- Fills the space between a battery pack and the floor of a small table unit, keeps the pack from rattling and softens a fall from 750 mm.
- Datum: the floor, under the middle of the pack.
- The pack holds two round cells side by side: 68 mm long, 95 g, with a flat underside 18 mm wide, 4 mm above the floor. A rigid lid holds it down.
- The floor is flat to 9.5 mm in front of the datum. At the front corners the flat is bounded by arcs of 22.5 mm radius, round points 22 mm to either side and 13 mm behind.
- It must stay in place while the pack is laid in from above.
- 20,000 a year.

Packs vary in thickness and the lid doesn't give, so something between them must. This is a piece of soft foam 6 mm thick, squeezed to 4 mm. At one third of squeeze it still presses on a thin pack and still yields under a thick one.

It is as wide as the pack's flat underside, 18 mm; more would lie where the round cells curve up, and be squeezed less. The front edge then lies 9 mm from the middle, just inside the flat floor.

The length is 56 mm with 3 mm corners, so the whole pad sticks to the flat part of the floor.

A steel-rule die cuts it from self-adhesive sheet. The adhesive holds it to the floor while the pack goes in, and no pocket or rib is needed in the housing.

CAD program (CadQuery, mm):

```python
"""Battery pad."""

import cadquery as cq

PAD = (56, 18, 6)  # foam under the cells, squeezed to 4

pad = (
    cq.Workplane("XY")
    .box(*PAD, centered=(True, True, False))
    .edges("|Z")
    .fillet(3)
)

result = pad
```
